- One of a pair that keeps a small wheel from walking sideways off its axle. Positions count from the wheel's mid-plane.
- Wheel disc: 27.5 mm across, faces at ±4 mm, with two 3.4 mm holes 10 mm either side of the axle.
- Axle: a 12.05 mm knurled collar inside the disc, ending at ±3.85 mm; outside it a 10 mm seat runs to 8 mm.
- A sealed bearing starts at 8 mm and must not be rubbed.
- Fixed side plates stand at 9.5 mm. Screw heads, nuts and screw ends must stay inside them.
- The wall can push the tyre sideways with about 110 N.
- 300 a year; removable.

The collar is wider than the axle beside it, so a ring with a smaller bore on each side of the disc traps it. With a 10.3 mm bore the flange slips over the 10 mm seat but can't pass the 12.05 mm collar. The disc can shift by 0.15 mm at most before a flange stops it.

Two M3 screws clamp the pair through the disc. The plate is only 1.5 mm thick, so a low screw head ends at 7.5 mm, well inside the side plates. A 13 mm boss lengthens the hold on the axle. It is 3.5 mm high and stops 0.5 mm short of the bearing.

The plate is 26 mm across, with a 27 mm lip against the disc. The part is small and lightly loaded, so PA12 will do. It is printed from powder, which needs neither mould nor supports at 300 a year.

The part in CadQuery (millimetres):

```python
"""Wheel flange. A pair holds the wheel on the axle's collar; the boss stays clear of the bearing.

z = 0 lies on the disc's face, 4 mm from the wheel's mid-plane, and z points outward.
"""

import cadquery as cq

CLEAR = {3: 3.4, 4: 4.5, 6: 6.6}  # clearance holes
SEALED_W = 5  # bearing 688-2RS, in the side plates
BEARING_SEAT = 3.5  # how far the bearing reaches into its side plate
LEAD_IN = 0.3
TUBE = 19
TYRE_W = 8
FLANGE_D, FLANGE_T, FLANGE_LIP_D, FLANGE_LIP_T, BOSS_D = 26, 1.5, 27, 0.8, 13
WHEEL_SPOTS = [(0, 10), (0, -10)]
SEAT_D, SEAT_PLAY = 10, 0.3  # centres the flanges
SEAT_END = TUBE / 2 + BEARING_SEAT - SEALED_W

high = SEAT_END - TYRE_W / 2 - 0.5
flange = (
    cq.Workplane("XY")
    .circle(FLANGE_LIP_D / 2)
    .extrude(FLANGE_LIP_T)
    .union(cq.Workplane("XY").circle(FLANGE_D / 2).extrude(FLANGE_T))
    .union(cq.Workplane("XY").circle(BOSS_D / 2).extrude(high))
    .faces(">Z")
    .workplane()
    .hole(SEAT_D + SEAT_PLAY)
    .faces(">Z")
    .edges(cq.selectors.RadiusNthSelector(0))
    .chamfer(LEAD_IN)
    .faces("<Z")
    .workplane()
    .pushPoints(WHEEL_SPOTS)
    .hole(CLEAR[3])
)

result = flange
```
